A finger can reach through the scanner windows in our robot's side wall and touch a turning tyre. Design the guard that stops it. One goes before and one behind each of two wheels, so 240 a year.

Measure lengthwise from the wheel's axle, sideways from the side wall's inner face, and heights from the floor. The tyre is 150 in diameter, with its centre at height 75, and lies 12 to 52 from the wall. On its suspension it moves 8 up or down and 3 lengthwise. The window runs from 64 to 230 from the axle, at heights 138 to 158. A shelf overhead has its underside at 162.

The guard should also tie wall and shelf together. On the guard ahead of each wheel, a caster's gusset, 35 from the wall, butts against it between heights 115 and 135, and can pass on part of a 2 kN blow from a floor lip.

The guard has to pass between the tyre and the near edge of the window, then reach the shelf. A flat upright plate cannot: far enough from the tyre, it would cross the window. So the plate stands upright beside the tyre and leans over it at 45° from height 110 mm.

At the window's lower edge its outer face is 63 mm from the axle, just inside the opening's 64 mm. The tyre has 12.5 mm to the upright part and 11 mm to the leaning part. With the wheel fully up, more than 3 mm remains.

It is 67 mm wide, which takes it 15 mm past the tyre's inner side, so a finger cannot easily reach round. The lower edge is at 50 mm.

I use 3 mm S235, laser-cut and bent once. Welded to wall and shelf along its edges, it braces both and gives the gusset a steel face to end on.

CAD program (CadQuery, mm):

```python
"""Wheel shield. Keeps a finger that comes through a scan window from the tyre, and ties the side frame to the shelf; drawn behind a wheel.

y starts at the wheel's axle and z at the floor; x = 0 is the middle of the shield's width, 33.5 from the side wall's inner face."""

import math
import cadquery as cq

SHEET = 3
SHELF_Z = 165
SHIELD_W, SHIELD_Y, SHIELD_KNEE, SHIELD_LOW = 67, 89, 110, 50  # before and behind each drive wheel; above the knee they lean over it at 45 degrees


def shield_y(z):
    """Where the middle of the leaning part of a wheel shield stands at that height."""
    return SHIELD_Y - (z - SHIELD_KNEE)


half = SHEET / 2
lean = half / math.sqrt(2)  # half the sheet, across the leaning part, in y and in z
mitre = half * math.tan(math.radians(22.5))
top = SHELF_Z - SHEET - lean

inner_knee = (SHIELD_Y - half, SHIELD_KNEE - mitre)
outer_knee = (SHIELD_Y + half, SHIELD_KNEE + mitre)

shield = (
    cq.Workplane("YZ")
    .polyline([
        (shield_y(top) - lean, top - lean),
        inner_knee,
        (SHIELD_Y - half, SHIELD_LOW),
        (SHIELD_Y + half, SHIELD_LOW),
        outer_knee,
        (shield_y(top) + lean, top + lean),
    ])
    .close()
    .extrude(SHIELD_W / 2, both=True)
)

# the bend: inside radius SHEET, outside radius one sheet more
shield = shield.edges(cq.selectors.NearestToPointSelector((0, *outer_knee))).fillet(2 * SHEET)
shield = shield.edges(cq.selectors.NearestToPointSelector((0, *inner_knee))).fillet(SHEET)

result = shield
```
